A diaphragm pump and its motor, about 8 kg together, stand on four soft rubber mounts in a cabinet. One base has to join the pump to the mounts.

Datum: the point below the centre of the pump's crankcase; −y points to the motor.
- Crankcase underside: flat, 104 mm long in y, with M6 threads at x = ±20, y = ±38.
- The motor hangs free from the crankcase and reaches to y = −202. Its lowest edge is 7 mm above the crankcase's underside.
- Mounts: 20 mm in diameter, with M6 studs, at x = ±38, y = +68 and y = −158. Each has a stiffness of 15 N/mm.
- The base must be clearly stiffer than the mounts. The pump runs at 23 Hz.
- Dry cabinet, 300 a year.

Everything to be joined lies in one plane, and the motor clears it by 7 mm, so a flat plate will do. I laser it from DC01 steel, tumble the edges and zinc plate it. It needs no bends.

The long end toward the motor settles the thickness. Half the weight, about 39 N, acts 106 mm beyond the crankcase's edge. A plate 100 mm wide and 3 mm thick bends there by about 0.33 mm, which is some 120 N/mm against 30 N/mm for the two mounts under it. At 2 mm it would be about as soft as the mounts. The stress is only about 28 MPa.

The outline is 100 × 250 mm, which leaves 12 mm from each mount's centre to the edge and so supports its whole 20 mm face. Corners are rounded to 8 mm. All eight holes are 6.6 mm for M6.

CAD program (CadQuery, mm):

```python
"""Skid. The origin is the middle of its underside, 45 mm toward the motor (-y) from the brief's datum; the crankcase stands on the top face."""

import cadquery as cq

SKID = (100, 250, 3)
SKID_Y = -45
CASE_BOLTS = (40, 76)
MOUNT_PITCH = (76, 226)
CLEAR = {2.5: 2.9, 3: 3.4, 4: 4.5, 5: 5.5, 6: 6.6}

result = (
    cq.Workplane("XY")
    .box(*SKID, centered=(True, True, False))
    .edges("|Z")
    .fillet(8)
    .cut(
        cq.Workplane("XY")
        .rarray(*MOUNT_PITCH, 2, 2)
        .circle(CLEAR[6] / 2)
        .extrude(SKID[2])
    )
    .cut(
        cq.Workplane("XY", origin=(0, -SKID_Y, 0))
        .rarray(*CASE_BOLTS, 2, 2)
        .circle(CLEAR[6] / 2)
        .extrude(SKID[2])
    )
)
```
